Two of a quadcopter's four rotors turn clockwise, seen from above, and each has two of these folding blades. A blade swings on a 5 mm post 26 mm from the shaft, in a gap of 4.2 mm between washers; a stop block 14 mm wide faces it 7.5 mm inboard of the post, and the blade must fold by 95° either way. The pair lifts up to 15 N, the shaft may reach 7,800 rpm unloaded, a landing leg stands 213 mm from the shaft, and rental crews break enough of them that 600 a year is the least we shall need.

Long blades save power, so the tip goes to 181 mm from the post, 207 mm from the shaft, and leaves 6 mm to the leg. The chord is 33 mm near the root and 12 mm at the tip, and the pitch falls from 13° to 6.5°, since the tip moves faster.

Spin pulls hardest. About 10 g centred 94 mm from the shaft pulls with some 630 N at 7,800 rpm. Beside the 5.2 mm hole the 13 x 4.2 mm root keeps 33 mm², so the stress is 19 MPa. Glass-filled nylon bears that; bending and fatigue are to be tested. A raised tongue carries the root's stiffness into the thin blade.

The repeated twisted shape repays a small two-plate mould. The root has 1° of draft, the edges are 0.8 mm blunt, and a flat heel takes the gate. The heel lies 6.3 mm from the post and clears the stop by 1.2 mm.

The model, in build123d:

```python
"""Clockwise blade."""

import math
from build123d import *

POST_D = 5
ROOT_W, ROOT_T, ROOT_END, ROOT_HEEL = 13, 4.2, 9, 6.3
TONGUE_END, TONGUE_W, TONGUE_Z = 33, 7.4, (0.5, 2.6)  # the root runs on as a raised tongue
BLADE_ROWS = [(15, 7.5, -8.5, 3.4, 6), (21, 11.4, -15, 3, 10), (25, 13, -17.8, 2.8, 12.5), (31, 13.7, -19, 2.7, 13),
              (75, 11.4, -15.2, 2.2, 11), (130, 8.6, -10.4, 1.7, 8.5), (181, 6, -6, 1.3, 6.5)]
BLADE_EDGE = 0.8  # blunt edges


def blade_curves(hand):
    """Upper and lower curve of each section, from the leading to the trailing edge. hand 1 turns clockwise."""
    shares, fullness = (0, 0.1, 0.3, 0.65, 1), (0, 0.7, 1, 0.66, 0)
    draft = ROOT_T * math.tan(math.radians(1))
    root = ((ROOT_W / 2 - draft, ROOT_T / 2), (ROOT_W / 2, -ROOT_T / 2))
    sections = [[[Vector(ROOT_END, -hand * half * (1 - 2 * s), z) for s in shares] for half, z in root]]
    for x, lead, trail, thick, pitch in BLADE_ROWS:
        chord = [lead + (trail - lead) * s for s in shares]
        camber = [(lead - trail) * ((0.5 - s) * math.tan(math.radians(pitch)) + 0.1 * (s * (1 - s) - 0.2)) for s in shares]
        halves = [(BLADE_EDGE + (thick - BLADE_EDGE) * f) / 2 for f in fullness]
        sections.append([[Vector(x, -hand * y, z + way * half) for y, z, half in zip(chord, camber, halves)] for way in (1, -1)])
    return [[Edge.make_spline(curve, parameters=(0, 0.18, 0.4, 0.7, 1)) for curve in section] for section in sections]


def blade_tongue():
    with BuildPart(mode=Mode.PRIVATE) as tongue:
        with BuildSketch(Plane.XY.offset(TONGUE_Z[0])):
            with Locations(((ROOT_END + 1 + TONGUE_END) / 2, 0)):
                SlotOverall(TONGUE_END - ROOT_END - 1, TONGUE_W)
        extrude(amount=TONGUE_Z[1] - TONGUE_Z[0], taper=15)
    return tongue.part


def make_blade(hand):
    """Two rotors carry each hand, so that their torques cancel."""
    with BuildPart() as blade:
        with BuildSketch(Plane.XY.offset(-ROOT_T / 2)):
            with Locations((ROOT_END, 0)):
                SlotCenterToCenter(2 * ROOT_END, ROOT_W)
            split(bisect_by=Plane.YZ.offset(-ROOT_HEEL))  # flat for the gate
        extrude(amount=ROOT_T, taper=1)
        split(bisect_by=Plane.YZ.offset(ROOT_END), keep=Keep.BOTTOM)
        Hole(POST_D / 2 + 0.1)
        sections = [Wire([top, Edge.make_line(top @ 1, bottom @ 1), bottom, Edge.make_line(bottom @ 0, top @ 0)]) for top, bottom in blade_curves(hand)]
        add(Solid.make_loft(sections, ruled=True))
        add(blade_tongue())
    return blade.part


result = [make_blade(hand) for hand in (1, -1) if hand == 1][0]
```
